Datum: the motor's mounting face; "behind" means into the motor.

- Carries a stepper motor's rotor and drives a pulley.
- Pulley: 6.35 mm bore, hub up to 15 mm, one set screw, must come off again. The shaft ends 20.6 mm in front.
- Bearings: 8 mm bore, 7 mm wide, starting 1.5 and 45.0 mm behind; pressed on.
- Rotor cores: two, bore 9 H6, at 12.7 to 25.2 and 28.3 to 40.8 mm behind; pressed on, one from each end.
- Spacers: two, bore 8.2 mm, 4.2 mm long, one between each core and its bearing; slid on.
- Magnet: a brittle ring between the cores, 3 mm thick, bore 11.3 mm. It must take no press load, and its flux must not pass along the shaft.
- Rear wall: the shaft may reach 54 mm behind.
- Loads: 75 N sideways 15 mm in front, 15 N along, 1.2 N·m.
- 200,000 a year.

The magnet sits between two steel cores, and a magnetic shaft would short it. That settles stainless steel 303, which also turns freely. It is turned from bar, the flat is milled, and the seats are ground between centres.

Parts go on from both ends, so the diameter steps up toward the middle: 8.005 mm for the bearings, 9.018 mm for the cores. Each step is a cone that leads the next part on. Between the cores stands a collar, 11 mm across and 3.1 mm long. Both cores stop on it, and the 3 mm magnet round it stays unloaded. Undercuts 1 mm wide let the cores seat flat.

At the output, 6.35 mm is given. The belt bends it most at the mounting face: 75 N × 15 mm / 25.1 mm³ = 45 MPa. The torque adds 1200 N·mm / 50.3 mm³ = 24 MPa of shear. Together that is √(45² + 3 × 24²) = 61 MPa, low for this steel. A flat 17 mm long and 0.5 mm deep takes the set screw and keeps its burr below the round, so the pulley slides off.

CAD program (OpenSCAD, mm):

```openscad
// Shaft.

$fn = 96;
eps = 0.01;

EDGE = 0.3;
OUTPUT_D = 6.35;
OUTPUT_LENGTH = 20.6;
FLAT_LENGTH = 17;
FLAT_DEPTH = 0.5;
SHAFT_CHAMFER = 0.6;
CENTRE_D = 2.3;
CORE_LENGTH = 12.5;
CORE_BORE = 9;
CORE_FIT = 0.018;
MAGNET_THICK = 3;
GLUE_LINE = 0.05;
COLLAR_D = 11;
COLLAR_LENGTH = MAGNET_THICK + 2 * GLUE_LINE;
UNDERCUT_D = 8.6;
UNDERCUT_WIDTH = 1;
SPACER_LENGTH = 4.2;
BEARING_BORE = 8;
BEARING_WIDTH = 7;
JOURNAL_D = BEARING_BORE + 0.005;
FRONT_BEARING = 1.5;
LEAD_IN = 1;
ROTOR_START = FRONT_BEARING + BEARING_WIDTH + SPACER_LENGTH;
COLLAR_START = ROTOR_START + CORE_LENGTH;
COLLAR_END = COLLAR_START + COLLAR_LENGTH;
ROTOR_END = COLLAR_END + CORE_LENGTH;
REAR_BEARING = ROTOR_END + SPACER_LENGTH;
SEAT_START = ROTOR_START + 1.5 * LEAD_IN;
SEAT_END = ROTOR_END - 1.5 * LEAD_IN;
SHAFT_END = REAR_BEARING + BEARING_WIDTH + 0.5;

output = OUTPUT_D / 2;
journal = JOURNAL_D / 2;
seat = (CORE_BORE + CORE_FIT) / 2;
centre_depth = CENTRE_D / 2 / tan(30);
undercut = UNDERCUT_D / 2;

// (radius, z) from the tip to the collar and from the collar to the rear end;
// each step up is a lead-in for what is pressed on.
front = [
    [output - SHAFT_CHAMFER, -OUTPUT_LENGTH],
    [output, SHAFT_CHAMFER - OUTPUT_LENGTH],
    [output, 0],
    [journal, LEAD_IN],
    [journal, SEAT_START - LEAD_IN],
    [seat, SEAT_START],
    [seat, COLLAR_START - UNDERCUT_WIDTH]
];
rear = [
    [seat, COLLAR_END + UNDERCUT_WIDTH],
    [seat, SEAT_END],
    [journal, SEAT_END + LEAD_IN],
    [journal, SHAFT_END - EDGE],
    [journal - EDGE, SHAFT_END]
];

// Both cores are pressed home against the collar, so that the magnet round it takes no load
collar = [
    [undercut, COLLAR_START - UNDERCUT_WIDTH],
    [undercut, COLLAR_START],
    [COLLAR_D / 2, COLLAR_START],
    [COLLAR_D / 2, COLLAR_END],
    [undercut, COLLAR_END],
    [undercut, COLLAR_END + UNDERCUT_WIDTH]
];

module shaft() {
    difference() {
        rotate_extrude()
            polygon(concat(
                [[0, centre_depth - OUTPUT_LENGTH], [CENTRE_D / 2, -OUTPUT_LENGTH]],
                front, collar, rear,
                [[CENTRE_D / 2, SHAFT_END], [0, SHAFT_END - centre_depth]]
            ));

        // Flat on the output end
        translate([-OUTPUT_D / 2, OUTPUT_D / 2 - FLAT_DEPTH, -OUTPUT_LENGTH - eps])
            cube([OUTPUT_D, OUTPUT_D, FLAT_LENGTH + eps]);
    }
}

shaft();
```
